Subject: worm for the lifting gearbox of a toy.

It sits on a small motor's 2 mm shaft, which stands 9 mm out of the motor's face; a boss takes up the first 1.6 mm. It drives an acetal wheel of 22 teeth, module 0.5, unshifted, whose axis crosses 8.5 mm from the shaft, 7.0 mm ahead of the motor's face. The wheel's tip radius is 5.95.

One turn of the worm should move the wheel by one tooth, right hand. With the motor off, the wheel must not be able to turn the worm: that is what keeps the toy standing. Expect friction of about 0.13 with grease.

The push along the shaft reaches 2 N, at 10,500 rpm. Another gear passes 4.1 mm from the shaft's axis. 200,000 a year.

One tooth per turn means a single start with a lead of π x 0.5 = 1.57 mm. The centre distance leaves a pitch diameter of 2 x (8.5 - 5.5) = 6 mm. The thread's slope is then 1.57 / (π x 6) = 0.083, below the friction of 0.13, so the wheel can't drive it back.

The outside is 7 mm across, which clears the passing gear by 0.6. The length is 9 mm, from 2 to 11 mm ahead of the motor. The wheel's teeth reach into the thread over 6.4 mm, so they stay covered with some margin for placing it.

I turn it from free-cutting brass: thread, bore and parting-off in one chucking keep the thread true to the bore. Brass also carries heat away from the mesh better than plastic. The bore is 2.02, a slip fit for retaining compound on 7 mm of shaft; a 2 N push hardly loads that bond.

The part in CadQuery (millimetres):

```python
"""Worm. Single start, right hand, module 0.5.
z = 0 is the end 11 mm ahead of the motor's face; z runs toward the motor."""

from math import pi, radians, tan
import cadquery as cq

MODULE = 0.5
BACKLASH = 0.1
SHAFT = 2
WORM_D = 6
WORM_L = 9
WORM_LEAD, WORM_OUTER, WORM_ROOT, WORM_BORE = pi * MODULE, WORM_D / 2 + MODULE, WORM_D / 2 - 1.25 * MODULE, SHAFT + 0.02


def worm_gap(r):
    """Half the width of the worm's groove at that radius."""
    return (WORM_LEAD / 2 + BACKLASH) / 2 + (r - WORM_D / 2) * tan(radians(20))


lead, outer = WORM_LEAD, WORM_OUTER
tip = outer + 0.1
section = [
    (WORM_ROOT, worm_gap(WORM_ROOT)),
    (tip, worm_gap(tip)),
    (tip, -worm_gap(tip)),
    (WORM_ROOT, -worm_gap(WORM_ROOT)),
]
fine = 100
helix = cq.Wire.makeHelix(fine * lead, fine * lead, fine * WORM_D / 2).scale(1 / fine)
groove = (
    cq.Workplane("XZ")
    .polyline(section)
    .close()
    .sweep(helix, isFrenet=True, transition="transformed")
    .val()
)

worm = cq.Workplane(obj=cq.Solid.makeCylinder(outer, WORM_L)).rotate((0, 0, 0), (0, 0, 1), 45)
for k in range(-1, int(WORM_L / lead) + 2):
    worm = worm.cut(groove.moved(cq.Location((0, 0, k * lead))))
worm = worm.cut(cq.Solid.makeCylinder(WORM_BORE / 2, WORM_L))

result = worm
```
